Port hull of a 2.6 kg twin-hull pool robot, 20,000 a year. All in mm: x from the centreline, y from amidships to the bow, z from the keel. It carries half the weight at z 82, on a waterline over 270.

- Cover: joint for life at z 133.5, lip 3 deep inside.
- Thruster: face x -117, spigot 15 with 2 mm O-ring at y -38, z 25; screws y -14, -2.
- Basket: rim 2.5 thick to x -112, top z 111.5, slides astern from y 70, 12 N.
- Folding post, 12 wide, 8 thick, tip 72 from its pivot: face x -117.5, pivot y 40, z 40; turns from forward to down, clicks on a 22 round; 60 N at the tip.
- Wheel: 50 across, bore 6.4, 6 thick, upright axis (-173, 145), top z 54.
- Sensor: 16 round, (-147, 162, 112).
- Battery: three 18.8 cells in a triangle, two below, 70 long, centre (-150, 26), base z 9; clamp screws y -19, 71.
- Screws: all ST2.9 x 9.5, tapping.

Sun, chlorine, 55 °C.

A joint for life in sun and chlorine points to ASA, ultrasonically welded: the rim carries a 0.4 mm ridge that melts into the cover. At this volume the hull is injection moulded, with 2.5 mm walls and two slides for the features on its channel side and bow.

The keel is short, but above a step at z 56 the hull overhangs it at both ends. At z 82 it is 298 mm long.

A ledge and a keeper hold the basket's rim. They close at the bow and flare astern, so a hand finds the slot. The thruster's socket opens with a 20 degree cone for the O-ring, then squeezes its cord to 1.45 mm.

The post's axle has a 9 mm shoulder, tied by four webs to the notched cam. A buttress 30 mm below takes the blow and curves into the wall with an 8 mm radius.

Inside, three notched ribs cradle the battery. A bulkhead up to z 45 holds back only the first 0.16 litre of a leak at the thruster's port: the water outside stands at z 82 and the robot's vent lets air out, so a lasting leak runs over it to the battery. Each thruster's joint must therefore pass an air test before the robot ships.

The part in build123d (millimetres):

```python
"""Left hull."""

import functools
import math
from build123d import *

def tan(degrees):
    return math.tan(math.radians(degrees))


SIDES = (-1, 1)
UP, DOWN = (0, 0, 1), (0, 0, -1)
WALL, RIB = 2.5, 1.4
DRAFT, RIB_DRAFT = 1, 0.5  # degrees
BOSS_D = 6
PILOT_D = 2.3
PILOT_DEEP = 8.5
RING_GAP = 1.45
GLAND_L = 2.8
SPIGOT_PLAY = 0.2
LEAD_IN, LEAD_IN_ANGLE = 2, 20  # the cone at a gland's mouth; a step on the spigot pushes the ring past it
AXLE_PLAY = 0.3
RIM_Z = 136
ROLLER_H = 6
ROLLER_PLAY = 0.4
FLANGE_Z = RIM_Z - WALL
WELD_RIDGE = 0.4
RIDGE_LAND = 0.25
HULL_RIM_Z = FLANGE_Z - WELD_RIDGE
HULL_OUT, KEEL_OUT, KEEL_IN, BILGE_Z, BILGE_R, HULL_EDGE_R = 182, 169, 132, 32, 50, 3.5
TRANSOM_Y, TRANSOM_SLANT, RAKE = -102, 26, 7  # at the keel's inner corner; degrees in plan; degrees from upright
HULL_IN, KNUCKLE_Z = 113, 72
STEP_Z, STEM_Y, STEM_CHAMFER, FOOT_Y, FOOT_CHAMFER = 56, 162, 10, 118, 12
HULL_AFT, COUNTER_Y, COUNTER_RAKE, KEEL_TOP = -141, -125, 25, 95
WHEEL_X = 173
WHEEL_Y = 145
WHEEL_SHOULDER = 1.5
SHOULDER_D = 9
WHEEL_TOP, WHEEL_PILOT = STEP_Z - WHEEL_SHOULDER, PILOT_DEEP + 2  # the axle's screw hole ends in a boss inside the hull
BULKHEAD_Y, BULKHEAD_Z = -27, 45  # holds back only the first 0.16 litre of a leak at the thruster's port
POD_Y = -73
POD_Z = 25
POD_PORT = -35
POD_LEGS = (-59, -71)
POD_SEAT_X = 117
SPIGOT_D = 15
SOCKET_D = 23
BASKET_HALF = 101
BASKET_TOP = 111.5
BASKET_RIM = 11
RAIL_X, RAIL_T, RAIL_PLAY, RAIL_AFT, RAIL_FORE = 103, 1.8, 0.7, -115, 70  # a ledge and a keeper on each hull; the rim's nose stops at their closed end
FLARE_Y, FLARE_X, FLARE_DOWN, FLARE_UP = -135, 108, 8, 13  # their mouth takes the rim from under the ledge up to the cover
NOSE_X = 108
POST_X = 117.5
POST_Y = 40
POST_Z = 40
POST_W = 12
POST_T = 8
CAM_D = 22
CAM_H = 4
DETENT = 1.3
DETENT_TIP = 0.6
PEG_AT, BUTTRESS_AT, BUTTRESS_L, STOP_REACH = 52, 30, 26, 6  # a peg stops the stowed post, and a buttress the lowered one
BUTTRESS_T, BUTTRESS_TIP, TOE_R, TOE_L = 2, 14, 8, 20  # between post and hull the buttress curves forward into a toe, which spreads a ledge's blow over the wall
CELL_D, PACK_L = 18.8, 70  # 18650 cells in their sleeve, with the protection board at one end
PACK_X, PACK_Y, PACK_Z = -150, 26, 9  # the pack trims the boat level
PAD_L = 56
PAD_FITTED = 2.1
CLAMP_SPAN = 90
CLAMP_Z = 11.5
CLAMP_SCREWS = [(PACK_X, PACK_Y + t * CLAMP_SPAN / 2) for t in SIDES]
SENSOR_X = 147
SENSOR_Y = STEM_Y
SENSOR_Z = 112
SENSOR_D = 16


def post_along(start, way, length, d=BOSS_D, draft=RIB_DRAFT):
    """A round post that is d across at its start and thickens by its draft."""
    return Solid.make_cone(d / 2, d / 2 + length * tan(draft), length, Plane(start, z_dir=way))


def pilot_along(start, way, length=PILOT_DEEP):
    """The cored hole for a tapping screw."""
    return post_along(start, way, length, PILOT_D, -RIB_DRAFT)


def hole_along(start, way, length, d):
    return Solid.make_cylinder(d / 2, length, Plane(start, z_dir=way))


def facing(at, way, x_dir=None):
    """The place at a point whose z axis points that way."""
    return Plane(at, x_dir=x_dir, z_dir=way).location


def turned(*profile):
    """A solid of revolution about z from its (radius, z) corners."""
    with BuildPart() as part:
        with BuildSketch(Plane.XZ):
            Polygon(*profile, align=None)
        revolve(axis=Axis.Z)
    return part.part


def gland(d):
    """The (radius, depth) corners of the bore that takes a spigot of d and its O-ring, from the mouth inward."""
    r = d / 2 + RING_GAP
    return [(r + LEAD_IN * tan(LEAD_IN_ANGLE), 0), (r, LEAD_IN), (r, LEAD_IN + GLAND_L), ((d + SPIGOT_PLAY) / 2, LEAD_IN + GLAND_L)]


def inner_wall_x(z):
    """The channel side of a hull at height z."""
    knuckle = HULL_IN + (RIM_Z - KNUCKLE_Z) * tan(DRAFT)
    return HULL_IN + (RIM_Z - z) * tan(DRAFT) if z > KNUCKLE_Z else KEEL_IN + (knuckle - KEEL_IN) * z / KNUCKLE_Z


def hull_length(inset, ends):
    """A length of the right hull's section, cut off by planes that are each a point and the way inward."""
    top = RIM_Z + 10
    with BuildPart() as hull:
        with BuildSketch(Plane.XZ) as section:
            Polygon((KEEL_IN, 0), (KEEL_OUT, 0), *[(HULL_OUT - (RIM_Z - z) * tan(DRAFT), z) for z in (BILGE_Z, top)], *[(inner_wall_x(z), z) for z in (top, KNUCKLE_Z)], align=None)
            fillet([v for v in section.vertices() if 0 < v.Y < RIM_Z], BILGE_R)
            if inset:
                offset(amount=-inset)
        extrude(amount=STEM_Y + 10, both=True)
        for at, inward in ends:
            split(bisect_by=Plane(at, z_dir=inward).offset(inset))
    return hull.part


def bow_faces(y, z, corner, rake):
    """A raked front that passes through y at height z, and its two chamfers."""
    return [((0, y, z), (0, -1, tan(rake))), ((inner_wall_x(z) + corner, y, z), (1, -1, 2 * tan(rake))), ((HULL_OUT - corner, y, z), (-1, -1, 2 * tan(rake)))]


@functools.cache
def hull_block(inset):
    """The right hull with sharp edges: the keel between transom and forefoot, and over it the longer part between counter and stem."""
    slant, rake = math.radians(TRANSOM_SLANT), math.radians(RAKE)
    transom = ((KEEL_IN, TRANSOM_Y, 0), (math.sin(slant) * math.cos(rake), math.cos(slant) * math.cos(rake), math.sin(rake)))
    counter = [((0, COUNTER_Y, STEP_Z), (0, 1, tan(COUNTER_RAKE))), ((0, HULL_AFT, RIM_Z), (0, 1, tan(DRAFT)))]
    with BuildPart() as hull:
        add(hull_length(inset, [transom, *bow_faces(FOOT_Y, STEP_Z, FOOT_CHAMFER, RAKE), ((0, 0, KEEL_TOP), DOWN)]))
        add(hull_length(inset, [*counter, *bow_faces(STEM_Y, RIM_Z, STEM_CHAMFER, DRAFT), ((0, 0, STEP_Z), UP)]))
    return hull.part


@functools.cache
def hull_skin(side, inset):
    """A hull as one solid, or the room inside it."""
    with BuildPart() as hull:
        add(hull_block(inset))
        fillet([e for e in hull.edges() if e.bounding_box().min.Z < RIM_Z and not (e.length > 150 and e.center().Z > 10)], HULL_EDGE_R - inset)
        split(bisect_by=Plane.XY.offset(HULL_RIM_Z), keep=Keep.BOTTOM)
        if side < 0:
            mirror(about=Plane.YZ, mode=Mode.REPLACE)
    return hull.part


def weld_ridge(side):
    """The energy director along the middle of a hull's rim."""
    def line(inset, rise):
        return Pos(0, 0, rise) * hull_skin(side, inset).faces().sort_by(Axis.Z)[-1].outer_wire()

    outer, inner = (Solid.make_loft([line(WALL / 2 + way * half, rise) for half, rise in ((WELD_RIDGE, 0), (RIDGE_LAND / 2, WELD_RIDGE))], True) for way in (-1, 1))
    return outer - inner


def hull_stud(side, x, y, z, d):
    """A boss that stands out of a hull's channel side as far as x."""
    return post_along((side * x, y, z), (side, 0, 0), inner_wall_x(z) + d / 4 - x, d)


def post_seat(side):
    """The post's axle with its shoulder, which four webs tie to the cam of its detent, and its two stops."""
    out, face, end, tip = (side, 0, 0), POST_X - CAM_H, POST_X - POST_T - AXLE_PLAY, POST_X - STOP_REACH
    peg, low = (POST_Y + PEG_AT, POST_Z + (POST_W + BOSS_D) / 2), POST_Z - BUTTRESS_AT
    with BuildPart() as seat:
        with BuildSketch(Plane.YZ.offset(side * face)):
            with Locations((POST_Y, POST_Z)):
                Circle(CAM_D / 2)
                Circle(CAM_D / 2 - DETENT - 1.6, mode=Mode.SUBTRACT)
                Circle(SHOULDER_D / 2)
                with PolarLocations(0, 2, angular_range=180):
                    Rectangle(CAM_D - 2 * DETENT - 1, RIB)
                with PolarLocations(CAM_D / 2, 4):
                    RegularPolygon(DETENT + DETENT_TIP / 2 + 0.06, 4, mode=Mode.SUBTRACT)
        extrude(amount=side * (inner_wall_x(POST_Z - CAM_D / 2) + 1 - face), taper=-RIB_DRAFT)
        add([hull_stud(side, end, POST_Y, POST_Z, BOSS_D), hull_stud(side, tip, *peg, BOSS_D - 2 * STOP_REACH * tan(RIB_DRAFT))])
    with BuildPart() as buttress:
        root, toe, stop = inner_wall_x(low) + WALL / 2, POST_X + TOE_R, POST_Y - POST_W / 2
        with BuildSketch(Plane.XY.offset(low)) as plan:
            corners = [(toe, TOE_R * tan(DRAFT)), (tip, -STOP_REACH * tan(DRAFT)), (tip, -BUTTRESS_TIP), (root, -BUTTRESS_L), (root, TOE_L)]
            Polygon(*[(side * x, stop + y) for x, y in corners[::side]], align=None)
            fillet(plan.vertices().sort_by_distance((side * toe, stop, 0))[0], TOE_R)
        extrude(amount=WALL, both=True)
        for t in SIDES:
            split(bisect_by=Plane((side * POST_X, 0, low + t * BUTTRESS_T / 2), z_dir=(side * tan(DRAFT), 0, -t)))
    pilots = [pilot_along((side * end, POST_Y, POST_Z), out, inner_wall_x(POST_Z) - end - 0.5), pilot_along((side * tip, *peg), out, inner_wall_x(peg[1]) - tip)]
    return [*seat.solids(), buttress.part], pilots


def basket_rail(side):
    """The ledge that the basket's rim slides on and the keeper over it, closed at the bow and flared at the stern."""
    ledge, keeper = BASKET_TOP - WALL - (BASKET_HALF + BASKET_RIM - RAIL_X) * tan(RIB_DRAFT), BASKET_TOP + RAIL_PLAY
    stop = RAIL_FORE + (NOSE_X - RAIL_X) * tan(RIB_DRAFT)
    slot = [(FLARE_Y, ledge - FLARE_DOWN), (RAIL_AFT, ledge), (stop, ledge), (stop, keeper), (RAIL_AFT, keeper), (FLARE_Y, keeper + FLARE_UP)]
    with BuildPart() as rail:
        with BuildSketch(Plane.YZ.offset(side * RAIL_X)):
            Polygon(*slot, *[(y + RAIL_T * (y > 0), z + math.copysign(RAIL_T, z - BASKET_TOP)) for y, z in slot[::-1]], align=None)
        extrude(amount=inner_wall_x(ledge) + WALL / 2 - RAIL_X, dir=(side, 0, 0), taper=-RIB_DRAFT)
        split(bisect_by=Plane((side * RAIL_X, RAIL_AFT - 2, 0), z_dir=(side * (RAIL_AFT - 2 - FLARE_Y), FLARE_X - RAIL_X, 0)))
    return rail.part


def hull_shell(side, studs=()):
    """What both hulls have: the basket's rail, the thruster's socket and bosses, the wheel's axle, the post's seat and the sensor's, all."""
    out = (side, 0, 0)
    port, sensor = (side * POD_SEAT_X, POD_Y - POD_PORT, POD_Z), (side * SENSOR_X, SENSOR_Y, SENSOR_Z)
    axle, bore = (side * WHEEL_X, WHEEL_Y, WHEEL_TOP - ROLLER_H - 2 * ROLLER_PLAY), (SPIGOT_D + SPIGOT_PLAY) / 2
    seat, pilots = post_seat(side)
    with BuildPart() as hull:
        add(hull_skin(side, 0))
        add([hull_stud(side, POD_SEAT_X, port[1], POD_Z, SOCKET_D), *[hull_stud(side, POD_SEAT_X, POD_Y - at, POD_Z, BOSS_D) for at in POD_LEGS],
             post_along(sensor, (0, -1, 0), 2, SENSOR_D + 5, 3), post_along(axle, UP, STEP_Z + 1 - axle[2]),
             post_along((*axle[:2], WHEEL_TOP), UP, WHEEL_SHOULDER + 1, SHOULDER_D), basket_rail(side), *seat, *studs])
        add(hull_skin(side, WALL), mode=Mode.SUBTRACT)
        add(post_along((*axle[:2], axle[2] + WHEEL_PILOT + WALL), DOWN, 2 * WALL))
        add([facing(port, out) * turned((0, 0), *gland(SPIGOT_D), (bore - 0.1, 16), (0, 16)), pilot_along(axle, UP, WHEEL_PILOT),
             *[pilot_along((side * POD_SEAT_X, POD_Y - at, POD_Z), out) for at in POD_LEGS], *pilots,
             hole_along(sensor, (0, -1, 0), 8, SENSOR_D + 0.3)], mode=Mode.SUBTRACT)
        add(weld_ridge(side))
    return hull.part


@functools.cache
def make_left_hull():
    with BuildPart() as cradle:  # three frames, notched for the battery on its pad, and the bulkhead
        with BuildSketch(Plane.XY.offset(PACK_Z + CELL_D / 2 + 2)):
            with Locations((PACK_X, PACK_Y)), GridLocations(0, PAD_L / 2 - 6, 1, 3):
                Rectangle(60, RIB - 0.2)
        extrude(amount=-PACK_Z - CELL_D / 2 - 2, taper=-RIB_DRAFT)
        with BuildSketch(Plane.XZ.offset(-PACK_Y)):
            with Locations((PACK_X, PACK_Z - PAD_FITTED + 8)):
                Trapezoid(2 * CELL_D + 7.6, 16, 62, rotation=180)
        extrude(amount=PACK_L / 2, both=True, mode=Mode.SUBTRACT)
        with BuildSketch(Plane.XY.offset(BULKHEAD_Z)):
            with Locations((PACK_X, BULKHEAD_Y)):
                Rectangle(70, RIB - 0.3)
        extrude(amount=-BULKHEAD_Z, taper=-RIB_DRAFT)
        add(hull_skin(-1, WALL / 2), mode=Mode.INTERSECT)
    with BuildPart() as hull:
        add(hull_shell(-1))
        add([cradle.part, *[post_along((x, y, CLAMP_Z), DOWN, CLAMP_Z - 1) for x, y in CLAMP_SCREWS]])
        add([pilot_along((x, y, CLAMP_Z), DOWN, CLAMP_Z - WALL) for x, y in CLAMP_SCREWS], mode=Mode.SUBTRACT)
    return hull.part


result = make_left_hull()
```
